A toy quadcopter's rotor is driven by a small brushed motor through one pair of spur gears; this is the motor's gear.
- Mating gear: acetal, 56 teeth, module 0.3, 20° pressure angle, profile shift -0.4, 2 mm wide, teeth thinned by 0.07 mm; 17.13 mm across the tips, 15.81 mm across the roots.
- Centre distance 9.75 mm, which may come out 0.1 mm short.
- Reduction: about 6.2 to 1.
- Motor shaft: 1 mm, knurled, standing 5.2 mm out of the motor. The mating gear's middle lies 2.9 mm from the motor's face.
- It passes through a 4.2 mm hole when the motor is fitted.
- Up to 33,300 rpm; 1.3 mN m at the current limit.
- 400,000 a year, fitted by hand, either end first.

Nine teeth give 56 / 9 = 6.2. So few teeth would be badly undercut at standard depth, so the profile is shifted outward by 0.4 module. The mating gear's opposite shift keeps the centres at 9.75 mm. The teeth are 0.03 mm thinner than nominal, which makes 0.1 mm of backlash with the gear's share. With the centres 0.1 mm short the flanks keep 0.03 mm of it, but a pinion of 3.51 mm across the tips and 2.19 mm across the roots would bottom: its tip radius and the gear's root radius would add up to 1.755 + 7.905 = 9.66 mm, 0.01 mm more than the centre distance, and the gear's tips would have no clearance at the pinion's roots. So the pinion's tips and roots both lie 0.045 mm lower, at 3.42 and 2.10 mm diameter; that leaves 0.035 mm at both, and a wall of 0.55 mm under the teeth. The contact ratio at 9.75 mm is still 1.28.

At the limit the tooth force is 1.3 / 1.35 = 1 N, light enough for plastic. PA6 against acetal avoids running a plastic on itself. It is moulded, with the teeth eroded into the steel.

The width is 3.2 mm, 0.6 mm more than the gear on each side, so a pinion pressed slightly too far still meshes fully. The bore is a hexagon whose flats crush by 0.08 mm across; the wall under the teeth is only 0.55 mm and a full round press could split it. Both ends have a lead-in, so it can't go on the wrong way round.

The part in CadQuery (millimetres):

```python
"""Pinion."""

import math
import cadquery as cq

MODULE = 0.3
PINION_TEETH = 9
SHIFT = 0.4
BACKLASH = (0.03, 0.07)  # off the pinion's teeth and the gear's: leaves 0.03 between the flanks with their centres 0.1 close
TRIM = 0.045  # off the radii of the tips and roots: leaves 0.035 at both with the centres 0.1 close
MOTOR_SHAFT_D = 1
PINION_W = 3.2
CRUSH = 0.08  # a press fit's interference across its flats


def press_seat(d, length, sides=6, lead=0.15):
    """The room of a press fit with a lead-in at both ends. Its flats crush on the round part, so that the plastic grips without splitting."""
    lead_in = (
        cq.Workplane("XZ")
        .polyline([(0, 0), (d / 2 + lead, 0), (d / 2 - CRUSH, lead + CRUSH), (0, lead + CRUSH)])
        .close()
        .revolve(360, (0, 0), (0, 1))
    )
    return (
        cq.Workplane("XY")
        .polygon(sides, (d - CRUSH) / math.cos(math.pi / sides))
        .extrude(length)
        .union(lead_in)
        .union(lead_in.mirror("XY", (0, 0, length / 2)))
    )


def polar(r, degrees):
    return r * math.cos(math.radians(degrees)), r * math.sin(math.radians(degrees))


def toothed(teeth, shift, thinning, trim):
    """The outline of an involute spur gear of 20 degrees, with a tooth on +X. Its tips and roots lie lower by trim."""
    pressure = math.radians(20)
    pitch = MODULE * teeth / 2
    base, root, tip = pitch * math.cos(pressure), pitch + MODULE * (shift - 1.25) - trim, pitch + MODULE * (shift + 0.95) - trim
    involute = lambda a: math.tan(a) - a
    thick = MODULE * (math.pi / 2 + 2 * shift * math.tan(pressure)) - thinning
    half = lambda r: math.degrees(thick / 2 / pitch + involute(pressure) - involute(math.acos(min(base / r, 1))))
    start = max(root, base)
    radii = (start, (2 * start + tip) / 3, tip)
    outline = cq.Workplane("XY")
    for k in range(teeth):
        centre = 360 * k / teeth
        up, down = ([polar(r, centre + s * half(r)) for r in radii] for s in (-1, 1))
        foot = polar(root, centre - half(root))
        outline = outline.lineTo(*foot) if k else outline.moveTo(*foot)
        if root < base:
            outline = outline.lineTo(*up[0])
        outline = outline.threePointArc(up[1], up[2]).lineTo(*down[2]).threePointArc(down[1], down[0])
        if root < base:
            outline = outline.lineTo(*polar(root, centre + half(root)))
    return outline.close()


pinion = (
    toothed(PINION_TEETH, SHIFT, BACKLASH[0], TRIM)
    .extrude(PINION_W)
    .cut(press_seat(MOTOR_SHAFT_D, PINION_W))
)

result = pinion
```
